A sprung bronze lever presses a guide roller on its rod, and this pin is what the lever swings on, by 2 degrees at most. The lever's hub has a greased 6 mm bore and is 10.5 mm long, with its near end 1 mm off an aluminium carriage that offers a 6 mm bore at least 10 mm deep; spring and roller act at different heights and tilt the hub with up to 3.8 N m. The hub may have no end play, for which a disc spring of 10 by 5.2 by 0.4 mm is at hand, 0.7 mm high when free and giving 155 N at 0.55 mm; 4,000 pins are needed a year.

The hub must turn freely yet never shift along the pin, and nobody should have to set that. So the pin itself fixes the disc spring's height.

It is turned from 303 stainless. A 6.03 mm shank, 9.8 mm long, is pressed into the carriage up to a 10 mm collar. The collar is 1 mm thick and carries the hub's end. The 5.98 mm journal stops 0.2 mm short of the hub's far end, so the disc spring rests on the hub alone. A 5 mm neck centres the spring and ends 0.55 mm above the hub. A washer under an M3 screw seats on that neck, and the spring gives its 155 N however tight the screw is.

Neck and collar face are turned in one chucking, since their distance sets the force.

Bending is greatest at the collar, where the journal is solid: 3.8 N m over 21 mm³ is 181 MPa, under the steel's yield of about 240 MPa.

The part in CadQuery (millimetres):

```python
"""Pivot pin. A lever turns on it; the neck sets the disc spring's height."""

import math
import cadquery as cq

M3, M4, M5, M6 = 3, 4, 5, 6
PITCH = {M3: 0.5, M4: 0.7, M5: 0.8, M6: 1}
CORE = {d: d - p for d, p in PITCH.items()}
LEAD_IN = 0.3
PIN_D = 6
PIN_L = 9.8
COLLAR_D = 10
PIN_PRESS, PIN_PLAY = 0.03, 0.02
PIN_TAP, PIN_DRILL = 6.5, 8
LEVER_HUB_L = 10.5
PIVOT_COLLAR_T = 1
NECK_D = 5
HUB_PROUD = 0.2
DISC_FITTED = 0.55


def bored(d, deep, tapped=0):
    """The room of a drilled hole with its point, from z = 0 down; d is the thread if it is tapped."""
    r = (CORE[d] if tapped else d) / 2
    mouth = [(d / 2, 0), (d / 2, -tapped), (r, -tapped)] if tapped else [(r, 0)]
    return (
        cq.Workplane("XZ")
        .polyline([(0, 0), *mouth, (r, -deep), (0, -deep - r * math.tan(math.radians(20)))])
        .close()
        .revolve(360, (0, 0), (0, 1))
    )


def pin_shank(collar):
    """The shank is pressed in until the collar lies on z = 0."""
    return (
        cq.Workplane("XY")
        .circle((PIN_D + PIN_PRESS) / 2)
        .extrude(-PIN_L)
        .edges("<Z")
        .chamfer(LEAD_IN)
        .union(cq.Workplane("XY").circle(COLLAR_D / 2).extrude(collar))
    )


PIVOT_TOP = PIVOT_COLLAR_T + LEVER_HUB_L + DISC_FITTED

journal = (
    cq.Workplane("XY")
    .circle((PIN_D - PIN_PLAY) / 2)
    .extrude(PIVOT_COLLAR_T + LEVER_HUB_L - HUB_PROUD)
    .edges(">Z")
    .chamfer(LEAD_IN)
)
neck = cq.Workplane("XY").circle(NECK_D / 2).extrude(PIVOT_TOP)

result = (
    pin_shank(PIVOT_COLLAR_T)
    .union(journal)
    .union(neck)
    .cut(bored(M3, PIN_DRILL, PIN_TAP).translate((0, 0, PIVOT_TOP)))
)
```
